This piece keeps the front of a strapped-on battery from sliding on a flat deck. The battery weighs 200 g, is 38 mm wide, and can pull with 15 N when the aircraft turns hard.

Measure from a point on the deck's centre line, with forward as −y. The deck is 32 mm wide. A camera mount's ears end at y = −16.5, and two screw heads in them, at (±15.5, −20.5), stand 2.55 mm above the deck. The battery may slide forward over those heads before the strap is tight, and they must not scratch it.

The piece has to stay put when the battery is changed, several times a day, outdoors. Quantity is 1,500 a year.

The screw heads set the thickness. At 2.55 mm high they would touch a battery on 2.5 mm sheet, so I use 3 mm, which clears them by 0.45 mm before the strap squeezes it.

Rubber gives the grip, and a self-adhesive back keeps the pad on the deck through battery changes. It is die-cut from sheet, so every edge is square to the face and the shape costs nothing extra.

The pad is 29 mm wide, 1.5 mm inside each edge of the deck. Its straight front edge lies at y = −15, 1.5 mm behind the camera mount's ears, so the two don't overlap if the pad is stuck on a little out of place. Aft it narrows to a rounded point, and it has a small tapered window in the middle. Outer corners are rounded to 2 mm, so they don't lift easily.

CAD program (OpenSCAD, mm):

```openscad
// Front pad.

$fn = 96;

PAD_T = 3;
FRONT_PAD_HALF = [[0, 12], [6, 8], [14.5, -7], [14.5, -15]];
FRONT_PAD_R = 2;
FRONT_PAD_WINDOW = [[-4, -11.5], [4, -11.5], [1.5, -3], [-1.5, -3]];
FRONT_PAD_WINDOW_R = 0.6;
eps = 0.01;

// A convex outline from corners [x, y], all rounded to radius.
module outline(corners, radius) {
    offset(r = radius)
        offset(delta = -radius)
            polygon(corners);
}

function both_sides(half) = concat(
    half,
    [for (i = [len(half) - 1 : -1 : 0]) if (half[i][0] != 0) [-half[i][0], half[i][1]]]
);

module pad() {
    difference() {
        linear_extrude(PAD_T)
            outline(both_sides(FRONT_PAD_HALF), FRONT_PAD_R);
        translate([0, 0, -eps])
            linear_extrude(PAD_T + 2 * eps)
                outline(FRONT_PAD_WINDOW, FRONT_PAD_WINDOW_R);
    }
}

pad();
```
